The face of a toy spider, with eight eyes, two palps and two fangs, goes on the flat front of a two-part body, at y −25.3 with the head toward −y and z up from the floor. The front wall is 1.2 mm thick; its lower half ends at z 12, and the upper half comes down later with an open notch 2.7 mm wide from z 12 to 16.5, while behind the lower half two screw bosses leave a gap of 3.5 mm about the centre line, and 5.6 above z 12. Nothing may touch the floor, prick, break off or come away under a 70 N pull, and the face must stay in place by itself until the upper half is on; output is a million a year.

Rigid fangs would snap or prick, so the whole face is one moulding of TPE, a copolyester of Shore 40 D, gated on the plug, where the mark is hidden.

The plug does the fastening. A neck 2.6 mm wide passes through the notch to a flange 5.2 mm wide behind the wall. At 70 N the neck carries 70 / (2.6 × 4.5) = 6 MPa. The flange is worse off: each side stands 1.3 mm out from the neck, is 1.6 mm thick and bends at 35 × 0.65 / (4.5 × 1.6² / 6) = 12 MPa. So soft a flange could fold and slip through the notch, so the plug needs a pull test in the closed body. Below the flange a foot, 3.2 mm wide, drops 3 mm behind the lower wall between the bosses, so the face hangs there until the upper half shuts it in. Chamfers lead both in.

The eight eyes are balls of 1.0 and 1.2 mm radius in shallow dimples. A mouth slot, 6 × 2 mm at its top, cores the head from below and avoids a thick lump.

The palps are up to 3 mm thick and the fangs 2.7. A fang with a thin part of 1.8 mm would see 28 MPa at 70 N. This TPE tears at about 20 to 30 MPa, so such a fang would have no margin and might come off in a child's mouth. Each fang is therefore at least 2.4 mm thick from the head on, and only the last 1.8 mm tapers; that gives 70 / (π/4 × 2.4²) = 15.5 MPa, and still needs a pull test. The fangs' joints lie 1.8 mm from the centre line, which leaves 0.3 mm between fang and palp; at 2.2 mm the two would meet.

CAD program (build123d, mm):

```python
"""Face mask."""

import math
from functools import cache
from build123d import *

WALL = 1.2
DRAFT, FINE_DRAFT = 1, 0.7  # on the mouth; on the plug and the face's back
PLAY = 0.1
LEAD_IN = 0.3
LOW_SEAM = 12  # where the body's lower front wall ends
FACE_Y = -25.3
FACE_MID = 10.5
FACE = (-30.8, -18, 7.2)
FACE_DOME = (FACE, FACE_MID, (-25, -23, 1), 18.8, (2, 2, 2.4))
FACE_CHIN = (FACE, FACE_MID, (-27, -22, 3), 7.2, (2, 2, 2))
EYES = [(1.8, -27.1, 17, 1.2), (4.2, -26.9, 16, 1), (1.4, -29.6, 13.6, 1), (3.7, -28.4, 13.9, 1.2)]  # centre and radius
SOCKET_R, SOCKET_DEEP = 1.3, 0.8  # the dimple round each eye, as shares of the eye's radius
PALP = [(5, -27.5, FACE_MID), (4.8, -32.8, 9.4), (4.5, -36.3, 5.5)]
PALP_THICK = [(3, 2.9, 2.7), (2.6, 2.3, 1.4)]
FANG = [(1.9, -28.5, FACE_MID), (1.8, -31.4, 9.6), (1.7, -33.7, 6.6)]  # clear of the palps
FANG_THICK = [(2.6, 2.6, 2.4), (2.7, 2.4, 1.1)]  # at least 2.4 from the head to the tip's taper, for a pull of 70 N; the joint is 0.9 of the 2.7
PLUG_NECK, PLUG_FLANGE, PLUG_HIGH = 2.6, (5.2, 1.6), 4.5
PLUG_FOOT_WIDE, PLUG_FOOT_DEEP, PLUG_LEAD_IN = 3.2, 3, 0.5
MOUTH_Y, MOUTH_SIZE, MOUTH_TOP = -27.6, (6, 2), 14.5  # cores the face out from below
WAIST, NECK, KNUCKLE = 0.72, 0.8, 0.7  # the waist's place, the neck's share of the swell, the rounding of a segment's end
MITRE, TIP = 4, 0.5  # how far a joint's slant reaches into a segment; the flat on a tip
FAR = 50


def oval(size, inset=0.0, start=1):
    """It starts at its back (1) or front (-1)."""
    front, back, half = size
    return Wire([Edge.make_ellipse((back - front) / 2 - inset, half - inset, Plane((0, (front + back) / 2, 0), x_dir=(0, start, 0), z_dir=(0, 0, 1)))])


def lobe(rim, rim_z, crown, crown_z, fullness, inset=0.0, start=1):
    """A dome or bowl, lofted through ovals from its rim to its flat crown. inset gives the same form that far inside."""
    rim = (rim[0] + inset, rim[1] - inset, rim[2] - inset)
    crown = (crown[0] + inset / 3, crown[1] - inset / 3, crown[2] - inset / 3)
    rise = crown_z - rim_z - math.copysign(1, crown_z - rim_z) * inset
    last, sections = math.radians(84), []
    for step in range(13):
        high = math.sin(last * step / 12)
        share = high / math.sin(last)
        round_off = [1 - (1 - high ** n) ** (1 / n) for n in fullness]
        whole = [1 - (1 - math.sin(last) ** n) ** (1 / n) for n in fullness]
        size = [a + (b - a) * (0.96 * part / full + 0.04 * share) for a, b, part, full in zip(rim, crown, round_off, whole)]  # the straight share gives the rim its draft
        sections.append(Pos(Z=rim_z + rise * share) * oval(size, start=start))
    return Solid.make_loft(sections)


def sideways(outline, half=FAR):
    """A prism across the body from an outline of (y, z)."""
    return Solid.extrude(Face(Wire.make_polygon([(-half, y, z) for y, z in outline])), (2 * half, 0, 0))


def spine(joints, bows, number, share):
    """The cross plane of a jointed limb, a share of the way along one segment: square to it, and mitred at the joints."""
    points = [Vector(joint) for joint in joints]
    ways = [(b - a).normalized() for a, b in zip(points, points[1:])]
    start, run, bow = points[number], points[number + 1] - points[number], Vector(bows.get(number, (0, 0, 0)))
    normal = (run + bow * 4 * (1 - 2 * share)).normalized()
    for other, gone in ((max(number - 1, 0), share), (min(number + 1, len(ways) - 1), 1 - share)):
        pull = max(0, 1 - gone * run.length / min(MITRE, run.length / 2)) ** 2
        normal = normal * (1 - pull) + (ways[number] + ways[other]).normalized() * pull
    return Plane(start + run * share + bow * 4 * share * (1 - share), x_dir=normal.cross(Vector(0, 0, 1)).cross(-normal), z_dir=normal)


def girth(along, long, thick, swell, neck, next_neck):
    """A segment's radius: from its neck over a swell and a waist to a flared knuckle, or to a round tip."""
    full, waist, last = (d / 2 for d in thick)
    crest, hollow, knuckle = swell * long, WAIST * long - KNUCKLE, long - KNUCKLE
    if along < crest:
        return neck + (full - neck) * math.sin(math.pi / 2 * along / crest)
    if along < hollow:
        return waist + (full - waist) * math.cos(math.pi / 2 * (along - crest) / (hollow - crest)) ** 2
    if along < knuckle:
        share = (along - hollow) / (knuckle - hollow)
        return waist + (last - waist) * (share if last < waist else math.sin(math.pi / 2 * share) ** 2)
    return next_neck + (last - next_neck) * math.sqrt(max(0, 1 - ((along - knuckle) / KNUCKLE) ** 2))


def limb(joints, thicks, swells, bows, neck_share=NECK):
    """A palp or fang: one loft through circles for each segment."""
    necks, segments = [neck_share * thick[0] / 2 for thick in thicks] + [TIP / 2], []
    for number, (thick, swell) in enumerate(zip(thicks, swells)):
        long = math.dist(joints[number], joints[number + 1])
        count = 10 + round(long / 3)
        shares = [math.sin(math.pi / 2 * step / count) ** 2 for step in range(count + 1)]
        segments.append(Solid.make_loft([
            Wire.make_circle(girth(share * long, long, thick, swell, *necks[number:number + 2]), spine(joints, bows, number, share)) for share in shares]))
    sides = [face for piece in segments for face in piece.faces() if face.geom_type != GeomType.PLANE]
    ends = [piece.faces().filter_by(GeomType.PLANE).sort_by_distance(at)[0] for piece, at in ((segments[0], joints[0]), (segments[-1], joints[-1]))]
    return Solid(Shell(sides + ends))


@cache
def make_face_mask():
    lean = FAR * math.tan(math.radians(FINE_DRAFT))
    dome = lobe(*FACE_DOME)
    brow = dome.faces().sort_by(SortBy.AREA)[-1]
    with BuildPart() as face:
        add([dome, lobe(*FACE_CHIN)])
        add(sideways([(FACE_Y - lean, FACE_MID - FAR), (FACE_Y, FACE_MID), (FACE_Y - lean, FACE_MID + FAR), (0, FAR), (0, -FAR)]), mode=Mode.SUBTRACT)
        for side in (1, -1):
            for x, y, z, radius in EYES:
                spot = brow.closest_points((side * x, y, z))[0]
                with Locations(spot + brow.normal_at(spot) * radius * (SOCKET_R - SOCKET_DEEP)):
                    Sphere(radius * SOCKET_R, rotation=(0, 0, -90), mode=Mode.SUBTRACT)
            for x, y, z, radius in EYES:
                with Locations((side * x, y, z)):
                    Sphere(radius, rotation=(0, 0, 90))
            for joints, thicks in ((PALP, PALP_THICK), (FANG, FANG_THICK)):
                add(limb([(side * x, y, z) for x, y, z in joints], thicks, (0.35, 0.25), {}, 0.9))
        with BuildSketch(Plane.XY.offset(MOUTH_TOP)):
            with Locations((0, MOUTH_Y)):
                SlotOverall(*MOUTH_SIZE)
        extrude(amount=-MOUTH_TOP, taper=-DRAFT, mode=Mode.SUBTRACT)
        with BuildSketch(Plane.XY.offset(LOW_SEAM)):  # the upper shell's front wall comes down over a T, and shuts it in
            with Locations((0, FACE_Y + WALL + PLAY / 2)):
                Rectangle(*PLUG_FLANGE, align=(Align.CENTER, Align.MIN))
        extrude(amount=PLUG_HIGH, taper=FINE_DRAFT)
        chamfer(face.edges(Select.LAST).group_by(Axis.Z)[-1].sort_by(Axis.Y)[0], PLUG_LEAD_IN)
        with BuildSketch(Plane.XY.offset(LOW_SEAM)):
            with Locations((0, FACE_Y + WALL / 2 + LEAD_IN)):
                Rectangle(PLUG_NECK, WALL + 4 * LEAD_IN)
        extrude(amount=PLUG_HIGH, taper=FINE_DRAFT)
        with BuildSketch(Plane.XY.offset(LOW_SEAM)):  # until then the face hangs on the lower shell's rim, by a foot between the screw wells
            with Locations((0, FACE_Y + WALL + PLAY / 2)):
                Rectangle(PLUG_FOOT_WIDE, PLUG_FLANGE[1], align=(Align.CENTER, Align.MIN))
        extrude(amount=-PLUG_FOOT_DEEP, taper=FINE_DRAFT)
        chamfer(face.edges(Select.LAST).group_by(Axis.Z)[0], PLUG_LEAD_IN)
    return face.part


result = make_face_mask()
```
